- A shelf for bottles and glassware, one in each bay of a two-bay cabinet; the same piece must suit both.
- Each bay is 421 mm wide, between plywood panels.
- Depths count forward from the cabinet's rear face. The back panel fills 0 to 18 mm.
- 8 mm dowels, 30 mm long, enter the neighbouring panels by 11 mm: at depths of 64 and 256 mm on the left, 96 and 288 mm on the right.
- In the left bay the shelf's front gets a 2 mm oak strip, and a drawer front shuts before it with its rear face at 328 mm. In the right bay an oak moulding covers the front.
- Load 180 N, spread.
- Dry room, with the odd spill.
- 1,200 a year.

Oak-veneered plywood, 18 mm thick, keeps its size between two fixed panels. Under 180 N it sags about 0.15 mm over the 421 mm bay, so stiffness is ample. The thickness leaves 5 mm of wood on either side of an 8 mm dowel.

The shelf runs from the back panel at 18 mm to a depth of 324 mm. With its 2 mm strip it ends at 326, which leaves 2 mm before the drawer front.

The dowel holes are 20 mm deep. A 30 mm dowel puts 19 mm into the shelf, and the rest is room for glue. Because the left and right rows differ, the shelf has a front and a back but fits either bay unchanged. It is cut to size on a router, bored in its ends, and lacquered after its front is glued on.

The part in FreeCAD (millimetres):

```python
"""Fixed shelf."""

import FreeCAD as App
import Part
from FreeCAD import Vector

WIDTH = 910
HANDS = LEFT, RIGHT = -1, 1
T, THICK = 18, 25
INNER_D = 324
IN_X = WIDTH / 2 - THICK
BAY_W = IN_X - T / 2
DOWEL_D = 8
EDGE_HOLE = 20
ROW_Y = {LEFT: (-256, -64), RIGHT: (-288, -96)}  # staggered, to pass each other in the divider

depth = INNER_D

shelf = Part.makeBox(BAY_W, depth - T, T, Vector(-BAY_W / 2, -depth, 0))
for hand in HANDS:
    dowel_holes = [
        Part.makeCylinder(DOWEL_D / 2, EDGE_HOLE, Vector(hand * BAY_W / 2, y, T / 2), Vector(-hand, 0, 0))
        for y in ROW_Y[hand]
    ]
    shelf = shelf.cut(dowel_holes)

result = shelf
Part.show(result)
```
